- Hand knob for a needle valve on a vacuum pot, set finely while the operator watches foam.
- Datum: a shoulder on the stem. Behind it, the stem is 6 mm across with two flats 4.5 mm apart, over a length of 8.7 mm.
- In front of the shoulder: a washer 9 mm across and a nut 7 mm across flats. They clamp on the shoulder, and only keep the knob from coming off.
- A fixed nut on the valve lies 12.7 mm behind the datum when the valve is shut.
- The stem's axis is 25 mm above the pot's cover, and a second knob turns 48 mm away.
- Worst torque: 1.5 N m.
- Resin splashes, 10 to 40 °C.
- 600 a year.

Fingers need grip and fine feel, so the knob is 35 mm across with six rounded lobes. That leaves 13 mm to its neighbour and 7.5 mm to the cover. At the rim, 1.5 N m takes 86 N.

I compression-mould it in phenolic, which is hard and stands up to resin splashes. Phenolic is brittle, so torque goes through flats over a long hub and no nut squeezes the plastic. The hub is 12 mm across and reaches 7 mm back from the middle of the knob. With the web, it puts 8.5 mm of length over the stem's flats. The knob's own flats are 4.6 mm apart at its middle, and 0.5° of draft opens them to 4.7 mm at the hub's end, so the torque bears first near the middle.

The disc is 8 mm thick at the rim and dished on both faces to a 3 mm web. This keeps the walls closer to even for curing, and the front dish takes the washer and part of the nut. The rim has 3° of draft each way from the middle, where the mould parts.

The model, in FreeCAD:

```python
"""Knob.

The origin is the middle of the disc, on the stem's axis. +Z points to the
front, where the nut is; the stem's shoulder, the brief's datum, is at z = 1.7.
"""

import math

import FreeCAD as App
import Part
from FreeCAD import Vector

STEM_D = 6
STEM_FLATS = 4.5
KNOB_D = 35
KNOB_T = 8
LOBES = 6
LOBE_D = 12
HUB_D, HUB_BACK, KNOB_WEB, DISH_D = 12, 7, 3, 21

BODY_R = KNOB_D / 2 - 3
LOBE_POS = (KNOB_D - LOBE_D) / 2
BLEND_R = 2
RIM_R = 1.5
DRAFT = math.radians(3)
ORIGIN = Vector(0, 0, 0)
UP = Vector(0, 0, 1)


def polar(radius, angle):
    return Vector(radius * math.cos(angle), radius * math.sin(angle), 0)


def side(centre, radius, start, end, inward):
    """Drafted side and rounded rim over one arc of the plan.

    inward is -1 where the material lies towards the arc's centre, else 1.
    """
    height = KNOB_T / 2
    rim_z = height - RIM_R
    rim_in = rim_z * math.tan(DRAFT) + RIM_R / math.cos(DRAFT)

    def point(inset, z):
        return centre + polar(radius + inward * inset, start) + Vector(0, 0, z)

    def rim_point(angle):
        return point(rim_in - RIM_R * math.cos(angle), rim_z + RIM_R * math.sin(angle))

    foot = point(0, 0)
    tangent = rim_point(DRAFT)
    middle = rim_point((DRAFT + math.pi / 2) / 2)
    top = point(rim_in, height)
    profile = Part.Wire([
        Part.LineSegment(foot, tangent).toShape(),
        Part.Arc(tangent, middle, top).toShape(),
    ])
    return profile.revolve(centre, UP, math.degrees(end - start)).Faces


def flat_face(edges):
    return Part.Face(Part.Wire(Part.sortEdges(edges)[0]))


def stem_outline(offset, z):
    """Round with two flats, grown by offset."""
    r = STEM_D / 2 + 0.05 + offset
    y = (STEM_FLATS + 0.1) / 2 + offset
    x = math.sqrt(r ** 2 - y ** 2)
    a, b = Vector(x, -y, z), Vector(x, y, z)
    c, d = Vector(-x, y, z), Vector(-x, -y, z)
    return Part.Wire([
        Part.Arc(a, Vector(r, 0, z), b).toShape(),
        Part.LineSegment(b, c).toShape(),
        Part.Arc(c, Vector(-r, 0, z), d).toShape(),
        Part.LineSegment(d, a).toShape(),
    ])


# Blend centres, as angles about the knob's axis and about the lobe's centre
blend_pos = BODY_R + BLEND_R
blend_a = math.acos(
    (blend_pos ** 2 + LOBE_POS ** 2 - (LOBE_D / 2 + BLEND_R) ** 2) / (2 * blend_pos * LOBE_POS)
)
blend = polar(blend_pos, blend_a)
lobe_a = math.atan2(blend.y, blend.x - LOBE_POS)
step = 2 * math.pi / LOBES

faces = []
for i in range(LOBES):
    a = i * step
    faces += side(polar(LOBE_POS, a), LOBE_D / 2, a - lobe_a, a + lobe_a, -1)
    faces += side(polar(blend_pos, a + blend_a), BLEND_R,
                  a + blend_a + math.pi, a + lobe_a + math.pi, 1)
    faces += side(ORIGIN, BODY_R, a + blend_a, a + step - blend_a, -1)
    faces += side(polar(blend_pos, a + step - blend_a), BLEND_R,
                  a + step - lobe_a + math.pi, a + step - blend_a + math.pi, 1)

edges = [e for f in faces for e in f.Edges]
base = flat_face([e for e in edges if e.BoundBox.ZMax < 0.001])
top = flat_face([e for e in edges if e.BoundBox.ZMin > KNOB_T / 2 - 0.001])
shell = Part.makeShell(faces + [base, top])
shell.sewShape()
half = Part.makeSolid(shell)

dish = Part.makeCone(DISH_D / 2 - 1, DISH_D / 2, (KNOB_T - KNOB_WEB) / 2, Vector(0, 0, KNOB_WEB / 2))
half = half.cut(dish)
knob = half.fuse(half.mirror(ORIGIN, UP)).removeSplitter()

hub = Part.makeCone(HUB_D / 2, HUB_D / 2 + 0.3, HUB_BACK, Vector(0, 0, -HUB_BACK))
knob = knob.fuse(hub).removeSplitter()

growth = HUB_BACK * math.tan(math.radians(0.5))
for z in (HUB_BACK, -HUB_BACK):
    bore = Part.makeLoft([stem_outline(0, 0), stem_outline(growth, z)], True, True)
    knob = knob.cut(bore)

result = knob.removeSplitter()
Part.show(result)
```
